An engine's gear case has an opening where a buyer may later want an auxiliary drive. Until then a cover closes it.

- Zero is the opening's centre. The opening is 52 mm across, in a flat machined face that takes in all three bolts below and reaches at least 37 mm from the centre all round.
- Three M8 × 65 bolts pass at (-27, -32), (30, -32) and (-16, 52) mm. They go on through 47.5 mm of gear case into a steel plate, and need 7.5 mm of thread there.
- Splashed oil inside, weather outside, no pressure.
- The cover must stay flat enough between three widely spaced bolts to keep oil in with liquid gasket.
- 3,000 a year; it comes off by hand tools.

Bolt length decides the bosses: 65 - 47.5 - 7.5 leaves 10 mm under each head. The rest can be much thinner, so I use a die casting in A380 with a 4.5 mm plate. Its joint face is skimmed and the three holes drilled 9 mm.

The bolts are up to 96 mm apart, and a flat plate could bow between them. The middle is therefore raised into a hollow cup, 18 mm high with a 3.5 mm roof, on a sloping foot. Three 5 mm ribs run from it to the bosses. Together they stiffen the plate without a thick section that would cool slowly and draw in.

The outline wraps the three bosses and bulges round the opening, leaving a band at least 7 mm wide for the liquid gasket. All sides lean at least 3 degrees, and the hollow opens toward the joint, so a plain two-part die makes it.

CAD program (FreeCAD, mm):

```python
"""PTO cover. x and y are measured from the crankshaft's axis, so the opening's centre lies at PTO, (-163, 26); z = 0 is the joint face, and the outside is up."""

from math import acos, atan2, cos, degrees, dist, radians, sin, tan
import FreeCAD as App
import Part
from FreeCAD import Vector


def bar(at, length, d, draft):
    """A round bar that starts with diameter d and narrows by the draft."""
    return Part.makeCone(d / 2, d / 2 - length * tan(radians(draft)), length, Vector(*at))


def band(circles, height, draft, z=0, grow=0):
    """A band laid anticlockwise round circles (u, v, r) that narrows by the draft."""
    levels = [(z, grow), (z + height, grow - height * tan(radians(draft)))]
    runs = []
    for (ax, ay, ra), (bx, by, rb) in zip(circles, circles[1:] + circles[:1]):
        out = atan2(by - ay, bx - ax) - acos((ra - rb) / dist((ax, ay), (bx, by)))
        u, v = cos(out), sin(out)
        runs.append((
            degrees(out),
            [Vector(ax + u * (ra + g), ay + v * (ra + g), h) for h, g in levels],
            [Vector(bx + u * (rb + g), by + v * (rb + g), h) for h, g in levels],
        ))

    faces = []
    outlines = [[], []]
    up = Vector(0, 0, 1)
    for (out, start, end), (after, _, _), (x, y, r) in zip(runs, runs[1:] + runs[:1], circles[1:] + circles[:1]):
        turn = (after - out) % 360
        # Flat side, then the conical corner that follows it
        faces.append(Part.Face(Part.makePolygon([start[0], end[0], end[1], start[1], start[0]])))
        faces.append(Part.makeLine(end[0], end[1]).revolve(Vector(x, y, z), up, turn))
        for i, (h, g) in enumerate(levels):
            outlines[i].append(Part.makeLine(start[i], end[i]))
            outlines[i].append(Part.makeCircle(r + g, Vector(x, y, h), up, out, out + turn))
    faces += [Part.Face(Part.Wire(outline)) for outline in outlines]
    return Part.makeSolid(Part.makeShell(faces))


COVER_FLANGE = 10
PTO, PTO_BOLTS = (-163, 26), [(-190, -6), (-133, -6), (-179, 78)]
PTO_OUTLINE = [(*PTO_BOLTS[0], 12), (*PTO_BOLTS[1], 12), (-174, 28, 50), (*PTO_BOLTS[2], 12), (-152, 25, 56)]
d = 9

# Flange and domed hub
lid = (
    band(PTO_OUTLINE, 4.5, 3, grow=-1)
    .fuse(bar((*PTO, 4), 6, 64, 40))
    .fuse(bar((*PTO, 4), 14, 44, 10))
)

# Bolt bosses, each with a rib to the hub
for p in PTO_BOLTS:
    lid = lid.fuse(bar((*p, 0), COVER_FLANGE, 18, 3))
    lid = lid.fuse(band([(*PTO, 2.5), (*p, 2.5)], 4, 8, z=4))

# Hollow inside
lid = lid.cut(bar((*PTO, 0), 14.5, 38, 10)).cut(bar((*PTO, 0), 6, 60, 45))

# Bolt holes
for p in PTO_BOLTS:
    lid = lid.cut(Part.makeCylinder(d / 2, COVER_FLANGE, Vector(*p, 0)))

result = lid.removeSplitter()
Part.show(result)
```
